A live M10 stud passes through the earthed lid of an oil-filled case. This part insulates it, seals it and stops it turning. Heights count from the lid's underside.

- The lid is 2.66 mm thick. Its hole is 20 mm in diameter with two flats 16.4 mm apart.
- The stud has a hexagon head, 22.2 mm across flats and 22 mm high, which pulls up from below with 2,000 N. A cable lug is screwed to the head 14 mm below its top, so leave the head free from 7 mm below its top.
- Above the lid, a porcelain bushing leaves a pocket 21 mm in diameter, up to 15.1 mm high.
- Oil must not pass along the stud or under the lid, even if parts of the stack vary in height.
- Keep 12 mm from stud to lid through the air of the pocket.
- Oil at up to 55 °C; 1,800 a year.

Phenolic keeps its shape under steady clamping in warm oil, where a thermoplastic would creep, and compression moulding forms every key and groove in one piece, with 1° draft on the outer faces and 0.5° in the bore.

The flange is 38 mm across, with 6 mm between head and lid. A hexagon socket 5 mm deep holds the head and leaves the lug free. The spigot, 19.6 mm with flats 16 mm apart, locks into the lid, so a spanner on the nut can't spin the stud.

The spigot rises 14 mm. Air must then go 11.3 mm up from the lid and 2.8 mm in over the top: 14 mm in all.

Two grooves, each 2 mm deep, are to take O-rings of 2.5 mm cord, one against the lid and one round the stud on the head. The second is cut up into the socket's floor, from 6 mm to 4 mm below the lid's underside, so the head closes it. The hard faces then meet, so the squeeze is 20% whatever the height of the parts above.

The part in CadQuery (millimetres):

```python
"""Inner block. Seals under the lid and keys the stud: a hexagon socket takes the head, and the spigot has two flats."""

import math

import cadquery as cq

KEY_PLAY = 0.4
STUD_D = 10
HEAD_FLATS = 22.225
BLOCK_D, BLOCK_H, BLOCK_BORE, SOCKET_H, DRAFT = 38, 6, 10.6, 5, 1
SPIGOT_D, SPIGOT_FLATS, SPIGOT_H = 19.6, 16, 14
CORD, LID_SEAL_D, GROOVE_W, GROOVE_H = 2.5, 24, 3.2, 2


def keyed(play=0):
    """Outline of the inner block's spigot or, with play, of its hole in the lid."""
    r = (SPIGOT_D + play) / 2
    x = (SPIGOT_FLATS + play) / 2
    y = math.sqrt(r**2 - x**2)
    return (
        cq.Workplane("XY")
        .moveTo(-x, -y)
        .threePointArc((0, -r), (x, -y))
        .lineTo(x, y)
        .threePointArc((0, r), (-x, y))
        .close()
    )


# The socket widens towards its mouth at the bottom of the block
mouth_flats = HEAD_FLATS + KEY_PLAY + 2 * SOCKET_H * math.tan(math.radians(DRAFT))
socket = (
    cq.Workplane("XY", origin=(0, 0, -BLOCK_H - SOCKET_H))
    .polygon(6, mouth_flats / math.cos(math.radians(30)))
    .extrude(SOCKET_H, taper=DRAFT)
    .rotate((0, 0, 0), (0, 0, 1), 30)
)

socket_floor = cq.Workplane("XY", origin=(0, 0, -BLOCK_H))
bore = socket_floor.circle(BLOCK_BORE / 2).extrude(BLOCK_H + SPIGOT_H, taper=DRAFT / 2)
stud_groove = socket_floor.circle(STUD_D / 2 + GROOVE_W).extrude(GROOVE_H)

lid_groove = (
    cq.Workplane("XY")
    .circle((LID_SEAL_D + CORD + GROOVE_W) / 2)
    .circle((LID_SEAL_D + CORD - GROOVE_W) / 2)
    .extrude(-GROOVE_H)
)

# The YX plane faces down, so the block narrows downwards
block = (
    cq.Workplane("YX")
    .circle(BLOCK_D / 2)
    .extrude(BLOCK_H + SOCKET_H, taper=DRAFT)
    .union(keyed().extrude(SPIGOT_H, taper=DRAFT))
    .cut(socket)
    .cut(bore)
    .cut(stud_groove)
    .cut(lid_groove)
)

result = block
```
